This gear sits between two others in a toy's gearbox and slows the drive twice. Positions along its axis count from the gearbox's centre plane.

It is driven by a 15-tooth PA6 pinion, 12.25 mm away, with teeth from 1.7 to 6.5 mm. The same piece has a 20-tooth wheel, 11 mm across, from -1.7 to 1.7 mm. Your gear drives a 38-tooth PA6 gear, 14.5 mm away, 20 mm across, from -0.8 to 2.6 mm. All teeth are module 0.5. The motor's worm, 6 mm in diameter, lies crosswise with its axis in the centre plane and ends 7.5 mm from your axis.

A fixed 2 mm steel pin carries the gear between thrust faces at -1.9 and 6.7 mm. Stall torque is 22 mN m, and speed about 240 r/min. 200,000 a year.

The centre distances give 34 teeth toward the driving pinion and 20 toward the driven gear. The question is where the large wheel fits. At 18 mm across it overlaps the driven gear, the worm and the neighbour's wheel, so it has to stand beyond all three. I put it from 3.8 to 6.5 mm. That clears the driven gear by 1.2 mm and the worm by 0.8 mm.

The 20-tooth pinion runs from there down to -1.2 mm, past the full width of the gear that it drives. At stall its teeth push with 22 / 5 = 4.4 N. A 4.4 mm hub adds the last half millimetre, so a small face and not the teeth rubs at that end.

Acetal is the partner for PA6 on both sides. Wheel and pinion are moulded as one, with both sets of teeth in the same half of the tool. The bore is 2.2 mm for free running.

CAD program (CadQuery, mm):

```python
"""Middle gear."""

import math
import cadquery as cq

PLAY = 0.2  # running play of moulded pivots
LEAD_IN = 0.3
DRAFT = 0.7
BOX_MODULE = 0.5
MIDDLE_Z = 34
MIDDLE_PINION_Z = 20
BACKLASH = 0.18  # in modules, for each mesh
GEAR_PIN_D = 2
GEAR_HUB_D, GEAR_END = 4.4, 6.5
WHEEL_W = 3.4
MIDDLE_Y = (3.8, GEAR_END)
MIDDLE_PINION_Y = -1.2
GEAR_HUB_END = WHEEL_W / 2


def slope(degrees):
    return math.tan(math.radians(degrees))


def polar(radius, degrees):
    angle = math.radians(degrees)
    return radius * math.cos(angle), radius * math.sin(angle)


def turned(*points):
    """A solid of revolution about Z through (radius, z) points."""
    return cq.Workplane("XZ").polyline(points).close().revolve(360, (0, 0), (0, 1))


def boss(d, root, tip):
    """A drafted round boss along Z, d across at its root."""
    return turned((0, root), (d / 2, root), (d / 2 - abs(tip - root) * slope(DRAFT), tip), (0, tip))


def socket(d, mouth, floor):
    """A straight hole along Z with a lead-in at its mouth."""
    lead = math.copysign(LEAD_IN, floor - mouth)
    return turned((0, mouth), (d / 2 + LEAD_IN, mouth), (d / 2, mouth + lead), (d / 2, floor), (0, floor))


def teeth(module, count, bottom, top):
    """A 20 degree involute wheel with a tooth on +X, from bottom to top along Z."""
    pitch = module * count / 2
    base, root, tip = pitch * math.cos(math.radians(20)), pitch - 1.25 * module, pitch + module

    def involute(r):
        return math.tan(math.acos(base / r)) - math.acos(base / r)

    def half(r):
        return math.degrees((math.pi - BACKLASH) / 2 / count + involute(pitch) - involute(r))

    foot = half(base) + math.degrees(0.1 * module / root)
    wheel = cq.Workplane("XY", origin=(0, 0, bottom)).moveTo(*polar(root, foot - 360 / count))
    for k in range(count):
        at = 360 * k / count
        wheel = (
            wheel.lineTo(*polar(root, at - foot))
            .lineTo(*polar(base, at - half(base)))
            .threePointArc(polar(pitch, at - half(pitch)), polar(tip, at - half(tip)))
            .lineTo(*polar(tip, at + half(tip)))
            .threePointArc(polar(pitch, at + half(pitch)), polar(base, at + half(base)))
        )
        if k < count - 1:
            wheel = wheel.lineTo(*polar(root, at + foot))
    return wheel.close().extrude(top - bottom)


def make_middle_gear():
    """Wheel and pinion in one"""
    return (
        teeth(BOX_MODULE, MIDDLE_Z, *MIDDLE_Y)
        .union(teeth(BOX_MODULE, MIDDLE_PINION_Z, MIDDLE_PINION_Y, MIDDLE_Y[0]))
        .union(boss(GEAR_HUB_D, MIDDLE_PINION_Y, -GEAR_HUB_END))
        .cut(socket(GEAR_PIN_D + PLAY, GEAR_END, -GEAR_HUB_END))
    )


result = make_middle_gear()
```
